An overhead carrier checks with ultrasonic sensors whether a container is seated or raised. Each sensor needs something on the container to look at.

- Datum: the axis of a horizontal stainless bar, 25 mm in diameter, on the container's roof. The target is attached to this bar.
- The sensor looks straight down, 60 mm inboard of the axis. Its face is 53.2 mm above the axis when the container is seated.
- It must then read 50 mm, and 40 mm when the container is raised by 10 mm.
- The container can sit 2 mm off in any horizontal direction.
- Containers roll under the carrier's hooks, so the target must not stand above the bar.
- It is washed after each trip and may be knocked by hand.
- Two for each container; 80 a year.

The sensor needs a flat, level face at a known height. A plate welded edge-on to the bar, centred on its axis, gives that. At 6.35 mm thick its top is 3.2 mm above the axis, which gives exactly 50 mm to the seated sensor. It also stays 9.3 mm below the bar's top, so it takes none of the clearance under the hooks.

The plate is 60 mm wide and reaches 90 mm from the axis. That leaves 30 mm of face beyond the sensor's line on the three free sides, far more than the 2 mm of play.

It is stainless 304, like the bar, so it welds directly and needs no coating that washing could lift. The thickness also resists knocks, which would tilt a thin tab and shift the reading. Laser cutting gives the whole outline, including 12 mm radii on the two free corners.

CAD program (build123d, mm):

```python
"""Sensor target."""

from functools import cache
from build123d import *

T_CHEEK = 6.35
CART_EYE_X = 60
LIFT_RAIL_D = 25
TARGET_W = 60


def figure(*corners, plane=Plane.XY):
    """A closed sketch; a corner given as (x, y, r) is rounded."""
    with BuildSketch() as sketch:
        with BuildLine():
            Polyline(*[corner[:2] for corner in corners], close=True)
        make_face()
        for corner in corners:
            if len(corner) == 3:
                fillet(sketch.vertices().sort_by_distance((*corner[:2], 0))[0], corner[2])
    return plane * sketch.sketch


@cache
def make_sensor_target():
    """About the lifting rail's axis; it reaches inboard, along +x, under the carrier's container sensor"""
    root, tip, half = LIFT_RAIL_D / 2, CART_EYE_X + TARGET_W / 2, TARGET_W / 2
    with BuildPart() as target:
        extrude(figure((root, -half), (tip, -half, 12), (tip, half, 12), (root, half)), amount=T_CHEEK / 2, both=True)
    return target.part


result = make_sensor_target()
```
